- Screens the moving pistons and lead screw of a pipetting head on one long side and the outer end.
- It sits against the head's block, 156 × 104 mm in plan and 58 mm high. Heights are from the block's top.
- The inner end of the head is taken by its slide; a separate flat sheet closes the other long side.
- Inside, a plate 150 × 82 mm moves up and down, centred on the block. The motor's top is at 203 mm, and its leads leave upward.
- A barcode reader is mounted on the outer end, over the cover. Its two M4 screws pass into the block 24 mm below the top, 14 mm to either side of the middle.
- The block's long side has two M3 threads for the cover, 8 mm below the top and 72 mm to either side of the middle.
- No load but wiping with 70% ethanol and the arm's own motion.
- 150 a year.

Two sides at right angles need covering, so one sheet with a single bend does it. The bend also stiffens the 206 mm that stand free above the block.

I use 1 mm 5052-H32, laser-cut and bent to an inside radius of 1 mm; this alloy folds without cracking. Black anodising protects it from wiping.

The legs are 156 and 106 mm wide outside and lie flat on the block's faces. The moving plate keeps 3 mm from the end wall and 11 mm from the long one. The sheet is 250 mm high: it overlaps the block by 44 mm, where it is fixed, and ends 3 mm above the motor. The top stays open for leads and warm air.

Two M3 screws hold the long leg. At the end, the reader's own screws pass through 4.5 mm holes and clamp the cover under the reader, so that leg needs no others.

The model, in build123d:

```python
"""Head cover. Its x runs up, with the block's top at x = 94; y runs toward the outer end and z toward the covered long side, both from the block's middle."""

from build123d import *

HEAD = (156, 104)
CLEAR = {3: 3.4, 4: 4.5, 5: 5.5, 6: 6.6}
RIGHT = (1, 0, 0)
BACK = (0, 1, 0)
UP = (0, 0, 1)
BELOW = (Align.CENTER, Align.CENTER, Align.MAX)
CUT = Mode.SUBTRACT


def grid(du, dv, at=(0, 0), nu=2, nv=2):
    return [(at[0] + du * (i - (nu - 1) / 2), at[1] + dv * (j - (nv - 1) / 2)) for i in range(nu if du else 1) for j in range(nv if dv else 1)]


def on(way, level, points=((0, 0),)):
    """Places on the face that looks along way; the points are the other two coordinates, in the order x, y, z."""
    k = [abs(v) for v in way].index(1)
    return [Location(Plane((*p[:k], level, *p[k:]), x_dir=BACK if k == 0 else RIGHT, z_dir=way)) for p in points]


HEAD_COVER_SCREWS = grid(144, 0, (0, 86))
READER_SCREWS = grid(28, 0, (0, 70))


def outline(*corners, mode=Mode.ADD):
    """A polygon of corners (u, v) or (u, v, radius), anticlockwise."""
    with BuildSketch(mode=Mode.PRIVATE) as shape:
        Polygon(*[c[:2] for c in corners], align=None)
        for u, v, r in (c for c in corners if len(c) == 3):
            fillet(shape.vertices().sort_by_distance((u, v, 0))[0], r)
    add(shape.sketch, mode=mode)


def holes(spots, d, depth):
    with Locations(*spots):
        Cylinder(d / 2, depth, align=BELOW, mode=CUT)


def folded(fold, x0, x1):
    """Sheet from x0 to x1. fold: the corners (y, z) of one face, its thickness to the right of that face, and each bend's inside radius."""
    corners, thickness, radii = fold
    ways = [(Vector(b) - Vector(a)).normalized() for a, b in zip(corners, corners[1:])]
    mitres = [(a + b) / (1 + a.dot(b)) for a, b in zip(ways[:1] + ways, ways + ways[-1:])]
    far = [(y + thickness * m.Y, z - thickness * m.X) for (y, z), m in zip(corners, mitres)]
    near = list(corners)
    for k, r in enumerate(radii, 1):
        left = ways[k - 1].cross(ways[k]).Z > 0
        near[k], far[k] = (*near[k], r + thickness * (not left)), (*far[k], r + thickness * left)
    with BuildPart() as p:
        with BuildSketch(Plane.YZ.offset(x0)):
            outline(*far, *near[::-1])
        extrude(amount=x1 - x0)
    return p.part


HEAD_COVER_Z = (50, 300)
HEAD_COVER_FOLD = ([(-HEAD[0] / 2 + 1, HEAD[1] / 2 + 1), (HEAD[0] / 2 + 1, HEAD[1] / 2 + 1), (HEAD[0] / 2 + 1, -HEAD[1] / 2 - 1)], 1, (1,))

with BuildPart() as p:
    add(folded(HEAD_COVER_FOLD, *HEAD_COVER_Z))
    holes(on(UP, HEAD[1], [(z, x) for x, z in HEAD_COVER_SCREWS]), CLEAR[3], 2 * HEAD[1])
    holes(on(BACK, HEAD[0] / 2 + 1, [(z, y) for y, z in READER_SCREWS]), CLEAR[4], 1)

result = p.part
```
